The deck is the main plate of a positioner's tilting head. Positions are from the spindle axis, depths from the deck's top.
- Welded between two cheeks, 132 mm wide and 61 mm high, from 109 mm left to 89 mm right.
- Bearing housing: 78 mm body, four M5 on a 91 mm circle.
- Gearbox hung below, 80 mm to the rear: 40 mm spigot, four M6 on a 55 mm circle; its case is 70 mm wide and, where it passes the rear side, reaches 43 mm to the left.
- Insulating bush for a 25 mm hole, 84 mm left.
- Gear guard: two M4, 65 mm left and right, 41 mm rear.
- Rear side: insulated terminal with 16 mm spigot, 84 mm left, 28 mm down; torch bracket with four M5 at 30 x 32 mm, centred 66 mm right, 36 mm down.
- Load: 57 N m from the table.
- 600 a year.

The brief wants a top plate plus a rear face for terminal and bracket, so a channel serves both: 5 mm S235, laser cut and folded down at front and rear to 61 mm. The front wall also stiffens the top from cheek to cheek; the rear one, cut away for the gearbox, does so only beside the cheeks.

The gearbox is the awkward neighbour. Centred 80 mm back, its case crosses the line of the rear wall, which lies at 66 mm. The wall is therefore cut away from 54 mm left to 43 mm right, and the top runs on through the gap as a flat tongue, 76 mm wide with a round end, that carries the gearbox. The notch starts 2.5 mm inside the bend, so the remaining walls fold without tearing the tongue.

Housing and gearbox holes have 0.3 mm of room. The bush hole is 25 mm, for a press fit; a laser doesn't cut that closely, so the hole is cut small and reamed to H7 after welding. The M5 and M4 holes are threaded in the 5 mm plate, so no nuts are needed inside. Four spare M5 holes are in the front wall.

CAD program (OpenSCAD, mm):

```openscad
// Head deck. The spindle axis is x = y = 0, with +x to the right and +y to the rear; z = 0 is the tilt axis, 30 below the deck's top.

$fn = 180;
eps = 0.01;

CLEAR_M6 = 6.6;
PLATE = 5;  // thickness of the deck; also its inner bend radius
RELIEF_IN = 2.5;
MODULE = 2;
HEAD_LEFT = -117;
HEAD_RIGHT = 97;
HEAD_W = 132;
HEAD_TOP = 30;
HEAD_BOTTOM = -31;
CHEEK_T = 8;
DECK_LEFT = HEAD_LEFT + CHEEK_T;
DECK_RIGHT = HEAD_RIGHT - CHEEK_T;
DECK_UNDER = HEAD_TOP - PLATE;
NOTCH_LEFT = -54;
NOTCH_RIGHT = 43;
TONGUE_W = 76;
POST_X = 66;
POST_Z = -6;
POST_SCREW = [15, 16];
SPARE_HOLES = [for (x = [-50, 50], z = [-19, 2]) [x, z]];  // M5, in the front wall
HOUSING_D = 78;
HOUSING_PCD = 91;
GEAR_TEETH = 60;
PINION_TEETH = 20;
GEAR_CENTRES = MODULE * (GEAR_TEETH + PINION_TEETH) / 2;
GEARBOX_SPIGOT = 40;
GEARBOX_PCD = 55;
GUARD_R = 64.5;
GUARD_NOSE = 35;
GUARD_TAB_AT = 14;
GUARD_LEAN = asin((GUARD_R - GUARD_NOSE) / GEAR_CENTRES);
GUARD_SCREW_OUT = 11;
EARTH_X = -84;
EARTH_BUSH_SEAT = 25;
RETURN_Z = 2;
RETURN_HOLE = 16.5;

function polar(r, degrees) = [r * cos(degrees), r * sin(degrees)];
function circle_of(pcd, count, first = 0) =
    [for (k = [0 : count - 1]) polar(pcd / 2, first + 360 * k / count)];
function corners(a, b) = [for (i = [-1, 1], j = [-1, 1]) [i * a, j * b]];

half = HEAD_W / 2;
GEARBOX_SCREWS = [for (p = circle_of(GEARBOX_PCD, 4, 45)) p + [0, GEAR_CENTRES]];
HOUSING_SCREWS = circle_of(HOUSING_PCD, 4, 45);
POST_SCREWS = [for (p = corners(POST_SCREW[0], POST_SCREW[1])) p + [POST_X, POST_Z]];
GUARD_SCREW = polar(GUARD_R + GUARD_SCREW_OUT, GUARD_LEAN) + polar(GUARD_TAB_AT, GUARD_LEAN + 90);
GUARD_SCREWS = [for (k = [-1, 1]) [k * GUARD_SCREW[0], GUARD_SCREW[1]]];
DECK_BORES = [
    [[0, 0], HOUSING_D + 0.3],
    [[0, GEAR_CENTRES], GEARBOX_SPIGOT + 0.3],
    [[EARTH_X, 0], EARTH_BUSH_SEAT]
];
NOTCH_FLOOR = HEAD_W / 2 - 2 * PLATE - RELIEF_IN;

// A rectangle with its two top corners rounded.
module arch(w, bottom, top, r) {
    hull() {
        for (k = [-1, 1])
            translate([k * (w / 2 - r), top - r]) circle(r);
        translate([-w / 2, bottom]) square([w, 1]);
    }
}

module bent_section() {
    difference() {
        arch(HEAD_W, HEAD_BOTTOM, HEAD_TOP, 2 * PLATE);
        arch(HEAD_W - 2 * PLATE, HEAD_BOTTOM - eps, DECK_UNDER, PLATE);
    }
}

module tongue_outline() {
    translate([-TONGUE_W / 2, NOTCH_FLOOR - eps])
        square([TONGUE_W, GEAR_CENTRES - NOTCH_FLOOR + eps]);
    translate([0, GEAR_CENTRES]) circle(d = TONGUE_W);
}

module deck_holes(places, d) {
    for (p = places)
        translate([p[0], p[1], DECK_UNDER - eps])
            cylinder(d = d, h = PLATE + 2 * eps);
}

// Holes through the wall whose rear face is at y.
module wall_holes(places, y, d) {
    for (p = places)
        translate([p[0], y + eps, p[1]])
            rotate([90, 0, 0])
                cylinder(d = d, h = PLATE + 2 * eps);
}

difference() {
    union() {
        difference() {
            translate([DECK_LEFT, 0, 0])
                rotate([90, 0, 90])
                    linear_extrude(DECK_RIGHT - DECK_LEFT)
                        bent_section();
            translate([NOTCH_LEFT, NOTCH_FLOOR, -HEAD_W / 2])
                cube([NOTCH_RIGHT - NOTCH_LEFT, HEAD_W, HEAD_W]);
        }
        translate([0, 0, DECK_UNDER])
            linear_extrude(PLATE)
                tongue_outline();
    }
    for (bore = DECK_BORES)
        deck_holes([bore[0]], bore[1]);
    deck_holes(GEARBOX_SCREWS, CLEAR_M6);
    deck_holes(HOUSING_SCREWS, 5);
    deck_holes(GUARD_SCREWS, 4);
    wall_holes(POST_SCREWS, half, 5);
    wall_holes(SPARE_HOLES, -half + PLATE, 5);
    wall_holes([[EARTH_X, RETURN_Z]], half, RETURN_HOLE);
}
```
